PCR users want to spin two strips of eight 0.2 mL tubes in a mini centrifuge. Datum: the plane of this carrier's underside when its socket is seated on the hub post's taper, which alone bears; z up, mm.

- Tubes: 6.0 across at the shoulder, rim 7, 21 long, pitch 9, joined in a row, with tabs at the strip's ends.
- Hub post: 16.4 across at the datum, narrowing by 10° a side up to z 9, with flats 11.8 apart. Two snap fingers, 4.8 wide, stand at the flats up to z 14.7; their barbs reach 6.7 from the axis and hook over an upward face at z 12.
- The hub's top is at z -0.5 and the deck at z -12.2. The lid's inside has a radius of 63 at the datum and 50 at z 21.
- Spins at 7,000 rpm, balanced with both strips in.
- Washed and autoclaved at 121 °C.
- One per machine, 30,000 a year.

Straight strips cannot lie on a circle, so they face each other across a trough 77 mm long. Its two wings lean at 45°, and the tubes hang square through them with their tips outward. The middle tips run at about 30 mm and the end ones at 43 mm, which gives roughly 1,600 to 2,400 x g. That unevenness is the price of taking whole strips.

Each wing is 4 mm thick and has eight plain 6.1 mm holes at pitch 9 with a small lead-in. The trough is open at both ends for the strips' tabs.

The trough's floor has its upper face at z 12, so the barbs hook straight over it and no separate ledge is needed. A sleeve 20 mm across carries the tapered socket down to the hub.

Glass-filled polypropylene withstands the autoclave. The mould has a straight pull; the slanting holes are relieved at their sides along it, where a spinning tube does not bear.

CAD program (CadQuery, mm):

```python
"""Strip rotor."""

from math import radians, sin, tan
import cadquery as cq

POST_R, POST_H, POST_FLAT, TAPER, MOUTH = 8.2, 9, 5.9, 10, 1.5  # taper in degrees a side, driving flats and lead-in
LEDGE_Z = 12
SLEEVE_R = 10
LEAD_IN = 0.5
STRIP_HOLE, STRIP_PITCH, STRIP_L = 6.1, 9, 77  # plain holes for tube 0.2 mL, pitch 9
WING_X, WING_RISE, WING_T, WING_ANGLE, TROUGH_T = 11, 9, 4, 45, 2.8
WING_STEP = WING_T * sin(radians(WING_ANGLE))


def turned(*outline):
    """A body of revolution about z from (r, z) corners."""
    return cq.Workplane("XZ").polyline(outline).close().revolve(360, (0, 0, 0), (0, 1, 0))


def drafted(z, width, height, depth, taper=0.6, radius=0):
    """A block that stands at height z and narrows away from it."""
    section = cq.Sketch().rect(width, height)
    if radius:
        section = section.vertices().fillet(radius).reset()
    return cq.Workplane("XY", origin=(0, 0, z)).placeSketch(section).extrude(depth, taper=taper)


def taper_r(z):
    return POST_R - z * tan(radians(TAPER))


def flats(gap, width, height):
    return drafted(0, 2 * (POST_FLAT + 0.1 - gap), width, height, 0.5)


def socket(height):
    """The taper on which the rotor seats and centres, with two driving flats and a lead-in."""
    end, lead = POST_H + 0.5, 2
    form = turned((0, 0), (POST_R + 1, 0), (taper_r(lead), lead), (taper_r(end), end), (taper_r(end) - 0.03, height), (0, height))
    mouth = drafted(0, 2 * (POST_FLAT + 0.1 + MOUTH), 4 * POST_R, lead + 0.5, 35)
    return form.intersect(flats(0, 4 * POST_R, height).union(mouth))


def strip_axes():
    """The mouths of the eight holes in each wing."""
    return [
        cq.Location((0, 0, 0), (0, 0, 1), turn)
        * cq.Location((WING_X + WING_RISE / 2, (k - 3.5) * STRIP_PITCH, LEDGE_Z + WING_RISE / 2), (0, 1, 0), -WING_ANGLE)
        for turn in (0, 180)
        for k in range(8)
    ]


top, floor, edge, r = LEDGE_Z + WING_RISE, LEDGE_Z - TROUGH_T, WING_X + WING_RISE, STRIP_HOLE / 2

# its sides are relieved along the mould's pull, where a spinning tube does not bear
relief = (
    cq.Workplane("XZ", origin=(0, 0, -(WING_T + LEAD_IN) / 2))
    .polyline([(0, r - 0.3), (r - 0.2, r - 0.3), (0, -0.1), (0, 0.3 - r), (0.2 - r, 0.3 - r), (0, 0.1)])
    .close()
    .extrude(r - 0.03, both=True)
)
hole = turned((0, -WING_T - 1), (r, -WING_T - 1), (r, -LEAD_IN), (r + 2.1 * LEAD_IN, LEAD_IN), (0, LEAD_IN)).union(relief)

half = [(WING_X + 2 * WING_STEP - TROUGH_T, floor), (edge + WING_STEP, top - WING_STEP), (edge + 0.8, top), (edge, top), (WING_X, LEDGE_Z)]
rotor = (
    cq.Workplane("XZ")
    .polyline(half + [(-x, z) for x, z in reversed(half)])
    .close()
    .extrude(STRIP_L / 2 + 1, both=True)
    .intersect(drafted(floor, 2 * (edge + WING_STEP - 0.6), STRIP_L, top, 1, 4))
    .union(turned((0, 0), (SLEEVE_R - 0.15, 0), (SLEEVE_R, floor + 0.5), (0, floor + 0.5)))
    .cut(socket(LEDGE_Z))
)
for axis in strip_axes():
    rotor = rotor.cut(cq.Workplane(obj=hole.val().moved(axis)))

result = rotor
```
